Design the propeller that turns clockwise, seen from above, on a beginner's camera drone. It must give 1.67 N at 5,900 rpm on 23.5 mN·m.

Datum: top face of the rotor's upper bearing, z up.
- Shaft: 2.99 mm, ends at z 14. A flat 0.45 mm deep runs over its last 5 mm. A tapped M1.6 hole crosses it at z 5, parallel to the flat.
- The propeller stays 0.5 mm above the bearing. Pushed down, it may touch the inner ring only; the outer ring begins at 5.1 mm diameter.
- A soft cap, 13.4 mm across, sits at z 15.4 and grips a 6 mm stem that ends at z 22.
- A motor hood reaches z 4.8 between 11.5 and 25 mm from the axis.
- Seen from above, the rim of a guard comes as near as 99 mm to the axis; its spokes pass well below the blades.
- It hits walls and grass, and is changed at home with a screwdriver.
- 100,000 a year.

Beginners crash, so the blades should bend before they break: polypropylene, injection moulded in one piece.

Two blades span 195 mm, which keeps them just inside the guard's rim. The chord is widest, about 22 mm, at half radius. The pitch angle falls from 33° at the root to 9° at the tip, because the tip moves faster through the same inflow. Thickness falls from 2 to 0.9 mm. The blades' lowest edge clears the hood by about 3.4 mm with the rotor dropped.

A 6.6 mm sleeve reaches down to the bearing and ends in a 4.8 mm face, which stays inside the outer ring. The bore is 3.04 mm, with three narrow lands that centre the shaft. It bottoms on the shaft's end, and its flat takes the torque, so the cross screw only holds the propeller on. That screw's head bears on a flat cut in the sleeve.

The 12.4 mm hub is cored out round the cap's stem, which avoids a thick lump that would sink.

Each blade has the letters "CW" on its upper face, 3 mm high and raised 0.2 mm, about 25 mm from the axis. The drone's anticlockwise propeller fits the same shaft, and on this rotor it would push down and tip the drone over at take-off. Without letters, only the blades' twist would tell the two apart, and a beginner may not read that. The designer of the anticlockwise propeller is asked for "CCW" in the same place and size, so that a new propeller can be matched to the old one.

CAD program (FreeCAD, mm):

```python
"""Propeller CW. The origin is on the rotor's axis at the hub's underside, 9 mm above the top face of the upper bearing.

The heights in the constants count from 117 mm below that face, which is at TOWER_TOP.
"""

import math

import FreeCAD as App
import Part
from FreeCAD import Vector

DRAFT = 0.75
END_FLOAT = 0.5
SHAFT_D = 3
SHAFT_TOP = 131
SHAFT_SLIP = 2.99
SHAFT_FLAT = (0.45, 5)  # depth and length; it clocks and drives the propeller
THRUST_D = 4.8  # bears on a bearing's inner ring only
TOWER_TOP = 117
BLADE_ROWS = [
    (4.9, 6.2, 0, 129.3, 33, 2),
    (11, 10, -0.3, 129.6, 31, 1.9),
    (20, 16.5, -0.8, 130, 25, 1.6),
    (32, 21, -1.2, 130.4, 20, 1.4),
    (47, 22.3, -1.2, 131.2, 16, 1.2),
    (63, 20.8, -0.8, 132.6, 13, 1.1),
    (78, 17.8, -0.2, 134.3, 11, 1),
    (90.5, 14.2, 0.4, 136.1, 10, 0.9),
    (95.5, 12, 0.6, 136.8, 9.5, 0.9),
    (97.5, 8.5, 0.7, 137.1, 9, 0.9),
]
CAMBER, BLADE_EDGE = 0.05, 0.7
HUB_D, HUB_Z, HUB_TOP, HUB_POCKET, HUB_FLOOR = 12.4, 126, 132.4, (9.4, 127.6), 1.2
SLEEVE_D, SLEEVE_FLAT, STEM_D, STEM_TOP, CROSS_Z, CROSS_HOLE = 6.6, 2.8, 6, 139, 122, 1.8
# The letters C and W, seen from above, from their lower left corner
MARK = [
    [(0.7, 0), (2.2, 0), (2.2, 0.55), (0.95, 0.55), (0.55, 0.95), (0.55, 2.05), (0.95, 2.45), (2.2, 2.45), (2.2, 3), (0.7, 3), (0, 2.3), (0, 0.7)],
    [(2.9, 3), (3.6, 0), (4.2, 0), (4.7, 1.6), (5.2, 0), (5.8, 0), (6.5, 3), (5.9, 3), (5.5, 1.2), (5, 2.8), (4.4, 2.8), (3.9, 1.2), (3.5, 3)],
]
MARK_AT, MARK_RISE = (21.75, -1.5), 0.22  # the corner's place; the rise is upward, which is 0.2 off the sloping blade

ORIGIN, UP = Vector(0, 0, 0), Vector(0, 0, 1)
XY = App.Rotation()
XZ = App.Rotation(Vector(1, 0, 0), 90)
YZ = App.Rotation(Vector(1, 1, 1), 120)


def slope(angle):
    return math.tan(math.radians(angle))


def polar(radius, angle):
    return radius * math.cos(math.radians(angle)), radius * math.sin(math.radians(angle))


def between(rows, x):
    """The row at x, on curves that pass through the given rows and never overshoot them."""
    rates = [[(v - u) / (b[0] - a[0]) for u, v in zip(a, b)] for a, b in zip(rows, rows[1:])]
    slopes = [rates[0], *([2 * p * q / (p + q) if p * q > 0 else 0 for p, q in zip(a, b)] for a, b in zip(rates, rates[1:])), rates[-1]]
    k = min(max(sum(r[0] <= x for r in rows) - 1, 0), len(rows) - 2)
    h = rows[k + 1][0] - rows[k][0]
    t = (x - rows[k][0]) / h
    return [(1 + 2 * t) * (1 - t) ** 2 * a + t * (1 - t) ** 2 * h * p + t * t * (3 - 2 * t) * b + t * t * (t - 1) * h * q for a, b, p, q in zip(rows[k], rows[k + 1], slopes[k], slopes[k + 1])]


def even(rows, count):
    """Rows at even steps along the surface: a loft through uneven sections bulges."""
    start, end = rows[0][0], rows[-1][0]
    fine = [between(rows, start + (end - start) * k / 200) for k in range(201)]
    run = [0]
    for a, b in zip(fine, fine[1:]):
        run.append(run[-1] + math.hypot(b[0] - a[0], max(abs(v - u) for u, v in zip(a[1:], b[1:]))))
    steps = [(s, r[0]) for s, r in zip(run, fine)]
    return [between(rows, between(steps, run[-1] * k / (count - 1))[1]) for k in range(count)]


def ring(points, z=0, plane=XY):
    corners = [plane.multVec(Vector(x, y, z)) for x, y in points]
    return Part.makePolygon(corners + corners[:1])


def prism(points, z0, z1, plane=XY):
    return Part.Face(ring(points, z0, plane)).extrude(plane.multVec(Vector(0, 0, z1 - z0)))


def post(d, tip, root):
    """A drafted core pin that widens upward, d across at its tip."""
    return Part.makeCone(d / 2, d / 2 + (root - tip) * slope(DRAFT), root - tip, Vector(0, 0, tip))


def turned(profile):
    """A body of revolution about the rotor's axis, from (radius, z) corners."""
    return Part.Face(ring(profile, 0, XZ)).revolve(ORIGIN, UP, 360)


def camber_line(row, hand):
    """Trailing edge, middle and leading edge of a blade section, as (y, z) above the hub's underside."""
    _, chord, sweep, z, pitch, _ = row
    dy, dz = polar(chord / 2, pitch)
    return [(hand * (sweep + k * dy), z - HUB_Z + k * dz + (CAMBER * chord if k == 0 else 0) - CAMBER * chord / 2) for k in (-1, 0, 1)]


def blade(hand):
    sections = []
    for row in even(BLADE_ROWS, 22):
        line = camber_line(row, hand)
        upper, lower = ([Vector(row[0], y, z + side * t / 2) for (y, z), t in zip(line, (BLADE_EDGE, row[5], BLADE_EDGE))] for side in (1, -1))
        sections.append(Part.Wire([
            Part.Arc(*upper).toShape(),
            Part.LineSegment(upper[2], lower[2]).toShape(),
            Part.Arc(*lower[::-1]).toShape(),
            Part.LineSegment(lower[0], upper[0]).toShape(),
        ]))
    return Part.makeLoft(sections, True, False, False, 8)


hand = -1

foot, top, stem = TOWER_TOP + END_FLOAT - HUB_Z, HUB_TOP - HUB_Z, STEM_TOP - HUB_Z
hub, sleeve, bore = HUB_D / 2, SLEEVE_D / 2, SHAFT_SLIP / 2 + 0.025
prop = turned([(0, foot), (THRUST_D / 2, foot), (THRUST_D / 2, foot + 0.5), (sleeve - 0.12, foot + 0.5), (sleeve, 0), (hub - 0.06, 0), (hub, top / 2), (hub - 0.06, top), (0, top)])
wing = blade(hand)
prop = prop.multiFuse([wing, wing.rotated(ORIGIN, UP, 180)])

# Letters on both blades tell the hand, and keep the balance
raised = wing.translated(Vector(0, 0, MARK_RISE))
letters = [raised.common(prism([(MARK_AT[0] + x, MARK_AT[1] + y) for x, y in outline], 0, 10)) for outline in MARK]
prop = prop.multiFuse([*letters, *(letter.rotated(ORIGIN, UP, 180) for letter in letters)])

# The hub is cored out round a stem for the soft cap
prop = prop.cut(post(HUB_POCKET[0] - 0.2, HUB_POCKET[1] - HUB_Z, top + 1))
prop = prop.fuse(turned([(0, 1), (STEM_D / 2 + 0.15, 1), (STEM_D / 2, stem - 0.5), (STEM_D / 2 - 0.4, stem), (0, stem)]))

# The bore for the 3 mm shaft bottoms on its end and has its flat, so that the cross holes meet
floor, flat, key = SHAFT_TOP - HUB_Z, bore - SHAFT_FLAT[0], SHAFT_TOP - SHAFT_FLAT[1] + 0.3 - HUB_Z
seat = turned([(0, foot), (bore + 0.4, foot), (bore + 0.12, foot + 0.3), (bore, floor - 2), (bore, floor), (0, floor)])
land = prism([(bore + 0.3, foot + 0.2), (bore, foot + 0.8), (bore, floor), (bore + 0.3, floor)], -0.2, 0.2, XZ)  # centre the shaft in the drafted bore
lands = [land.rotated(ORIGIN, UP, angle) for angle in (60, 180, 300)]
seat = seat.cut([*lands, prism([(bore + 0.2, key), (flat, key + 0.8), (flat, floor), (bore + 0.2, floor)], -3, 3, XZ)])
prop = prop.cut(seat)
prop = prop.cut(post(SHAFT_D, floor + HUB_FLOOR, stem + 1))

# Seat and hole for the cross screw
prop = prop.cut(prism([(-SLEEVE_FLAT + 0.1, foot), (-SLEEVE_FLAT - 0.02, 0), (-hub, 0), (-hub, foot)], -4, 4, YZ))
prop = prop.cut(Part.makeCylinder(CROSS_HOLE / 2, 10, Vector(0, -5, CROSS_Z - HUB_Z), Vector(0, 1, 0)))

result = prop.removeSplitter()
Part.show(result)
```
